At the lower end of a rotor shaft, we need one piece that keeps the drive pulley on and carries two instruments below it. Measure down from the pulley's lower face.

- The pulley hub is 30 bore and 56 outside, and must be pressed up against its shoulder.
- The shaft's end lies 1 mm inside that face and has an M16 x 2 thread, 26 deep.
- An encoder hub, 20 bore and 35 long, comes first. A slip ring rotor, 20 bore with a 26 long grip, follows 1 mm below it. Both clamp with set screws.
- A wiring sleeve of 8.9 outside diameter runs up the centre into the shaft.

It turns at 1700 rpm and must not work loose. The instruments add only light drag. One is needed this year.

I make this as a hollow screw with a long tail, turned so that the 20 mm seat runs true with the thread. The tail is 62 long: 35 for the encoder, 1 between, 26 for the slip ring. The 9 mm bore passes the sleeve.

The bore decides the material. At the 13 mm relief under the head only 2 mm of wall is left to carry the tightening force, so I use 42CrMo4. The thread is 18 long, more than its own diameter, and stays within the shaft's 26 mm of thread.

The head is 46 across, which bears on the pulley hub well outside its 30 bore, and 7 thick. Two flats at 36 take a spanner. An M4 thread through the head, 19 from the centre where the head keeps its full width, takes a set screw that jams against the pulley and locks the stem.

The model, in FreeCAD:

```python
"""Slip ring stem, drawn upside down: z = 0 is the pulley's lower face, and z grows downward, away from the shaft."""

import FreeCAD as App
import Part
from FreeCAD import Vector

END_SCREW_BORE, END_SCREW_HEAD, END_SCREW_L, END_SCREW_RELIEF, STEM_D, STEM_L, STEM_LOCK_R = 9, 7, 22, 4, 20, 62, 19


def tapped(d, depth, position):
    return Part.makeCylinder(d / 2, depth, position, Vector(0, 0, -1))


def half_section(*points):
    """The section of a round piece, from (diameter, z) corners."""
    corners = [Vector(d / 2, 0, z) for d, z in points]
    return Part.Face(Part.makePolygon(corners + corners[:1]))


def end_screw(head_d, flats, stem):
    """A hollow M16 screw for a shaft's end; the wiring sleeve runs through it."""
    top = END_SCREW_HEAD + stem
    crown = [(STEM_D, END_SCREW_HEAD), (STEM_D, top - 0.5), (STEM_D - 1, top)]
    section = half_section((END_SCREW_BORE, -END_SCREW_L), (13, -END_SCREW_L), (16, 1.5 - END_SCREW_L), (16, -END_SCREW_RELIEF), (13, -END_SCREW_RELIEF),
                           (13, 0), (head_d, 0), (head_d, END_SCREW_HEAD - 0.5), (head_d - 1, END_SCREW_HEAD), *crown, (END_SCREW_BORE, top))
    screw = section.revolve(Vector(0, 0, 0), Vector(0, 0, 1), 360)
    height = 4 * (top + END_SCREW_L)
    return screw.common(Part.makeBox(flats, 2 * head_d, height, Vector(-flats / 2, -head_d, -height / 2)))


stem = end_screw(46, 36, STEM_L)
stem = stem.cut(tapped(4, END_SCREW_HEAD, Vector(0, STEM_LOCK_R, END_SCREW_HEAD)))

result = stem
Part.show(result)
```
